An automatic truck charges through two flat contacts on its side, one for each pole, and the dock's contacts press and rub on them at every visit. Design the contact. It lies on a plastic block that will be pocketed to suit your outline. From the block's middle, each contact's centre line is 45 mm up or down. There is free flat surface from 19.5 to 76.5 mm, over a length of 378 mm. Three countersunk screws hold it, all flush: M6 in the middle and 135 mm to one side, and an M8 stud 135 mm to the other side, which also carries the current to the cable. The circuit is fused at 125 A. Hands can touch the edges, and the deburring drum takes only 300 mm. 300 a year.

Copper, because the whole charging current enters at the face and leaves at one stud. The strip is 310 by 32 mm, which gives the dock a long target and stays inside the free surface. It reaches 20 mm past the outer screws.

The M8 countersink sets the thickness. It is 4.45 mm deep, so a 4 mm strip would be cut right through; 6 mm leaves 1.55 mm under it. Across that hole about 118 mm² of copper remains, or 1.1 A/mm² at 125 A. 

The outline is laser-cut, then the holes are drilled and countersunk at 90°. Corners have a 6 mm radius, which a cutter can follow in the block's pocket. At 310 mm the strip is too long for the drum, so its edges get a 0.25 mm break by hand.

The part in CadQuery (millimetres):

```python
"""Charging strip. The origin is the middle of its contact face, z points out of the block, and the M8 stud's hole is on +x."""

import cadquery as cq

EDGE_BREAK = 0.25  # dressed by hand, as the strip is too long to tumble
STRIP_SIZE = (310, 32)
STRIP_T = 6
STRIP_SCREW_PITCH = 135
STRIP_R = 6
CLEAR = {3: 3.4, 4: 4.5, 5: 5.5, 6: 6.6, 8: 9, 10: 11, 12: 13.5, 16: 17.5, 20: 22}
SUNK = {6: 13.4, 8: 17.9}  # countersinks for ISO 10642

contact = (
    cq.Workplane("XY")
    .rect(*STRIP_SIZE)
    .extrude(-STRIP_T)
    .edges("|Z")
    .fillet(STRIP_R)
    .faces("|Z")
    .edges()
    .chamfer(EDGE_BREAK)
)
for x, size in ((-STRIP_SCREW_PITCH, 6), (0, 6), (STRIP_SCREW_PITCH, 8)):
    contact = (
        contact.copyWorkplane(cq.Workplane("XY"))
        .pushPoints([(x, 0)])
        .cskHole(CLEAR[size], SUNK[size], 90)
    )

result = contact
```
